A spring band, 4 × 0.1 mm, drives a wrist drum in vacuum, and this piece holds the band's end on the forearm and sets its tension to 100 N, with 1 mm of adjustment each way. Measured from the drum's axis, with x along the forearm, the band leaves the 28.85 mm radius drum at x 0 and runs along x with its inner face 28.85 mm in front of the axis; a ledge parallel to it lies 21 mm in front, with a 3.5 mm fillet at each end, and at x 30.5 an ear 3.5 mm thick has a 3.4 mm hole on the band's line for a vented, silver-plated M3 × 14 screw with a 1.5 mm lock nut on the drum's side. Nothing may stand more than 34 mm in front of the axis or 3.2 mm above or below the band's middle, and 1,200 pieces are needed a year.

Pulling off the band's line would twist the block, so the M3 thread lies on that line, 28.9 mm in front of the axis. The block slides with its back on the ledge, which keeps it from turning with the screw.

It is milled from 304 plate, to which the band can be welded. A tongue from x 9 to 15 has its front face level with the band's inner face, so the strip lies flat for a lap weld without a kink. The back of the block is hollowed 0.8 mm clear of the drum, which leaves it free to move the full 1 mm toward it.

The body ends at x 26. That leaves 3 mm to the lock nut, still 2 mm after full tightening. The thread is 8 mm deep for 6 mm of engaged screw, so the tip does not bottom when the block is drawn up. At 6 mm high the block stays within its room.

CAD program (build123d, mm):

```python
"""Band tensioner. The band is lap-welded on its tongue. A screw through the ear draws it 1 each way along the forearm's ledge, and a nut locks that screw to the ear."""

from build123d import *

PITCH = {2.5: 0.45, 3: 0.5, 4: 0.7, 5: 0.8, 6: 1, 8: 1.25}
DRUM_D = 57.7
BAND_T = 0.1
LEDGE_Y = 21
EAR_Y = 32.5
BAND_R = (DRUM_D + BAND_T) / 2  # the tension screw lies on the band's own line
TONGUE_X = 9
TENSIONER_X = 15
TENSIONER_HEEL = 22
TENSIONER_END = 26
TENSIONER_H, TENSIONER_GAP, TENSIONER_THREAD = 6, 0.8, 8
DOWN = (Align.CENTER, Align.CENTER, Align.MAX)


def beside(angle, distance, points):
    """Places (across, z) on an upright face that looks toward the angle."""
    return [Rot(0, 0, angle) * Pos(distance, across, z) * Rot(0, 90, 0) for across, z in points]


def bore(places, d, depth, lead_in=0):
    with Locations(*places):
        Cylinder(d / 2, depth, align=DOWN, mode=Mode.SUBTRACT)
        if lead_in:
            Cone(d / 2, d / 2 + lead_in, lead_in, align=DOWN, mode=Mode.SUBTRACT)


def tap(places, m, depth, through=False):
    """A thread at its major diameter; a blind one has the tap drill's run-out behind it."""
    bore(places, m, depth)
    if not through:
        bore(places, round(m - PITCH[m], 2), depth + 1.6 * PITCH[m])


with BuildPart() as block:
    with BuildSketch():
        Polygon((TONGUE_X, -DRUM_D / 2), (TENSIONER_X, -DRUM_D / 2), (TENSIONER_X, -EAR_Y), (TENSIONER_END, -EAR_Y),
                (TENSIONER_END, -LEDGE_Y), (TENSIONER_HEEL, -LEDGE_Y), (TONGUE_X, 2 - DRUM_D / 2), align=None)
        Circle(DRUM_D / 2 + TENSIONER_GAP, mode=Mode.SUBTRACT)
    extrude(amount=TENSIONER_H / 2, both=True)
    tap(beside(0, TENSIONER_END, [(-BAND_R, 0)]), 3, TENSIONER_THREAD)

result = block.part
```
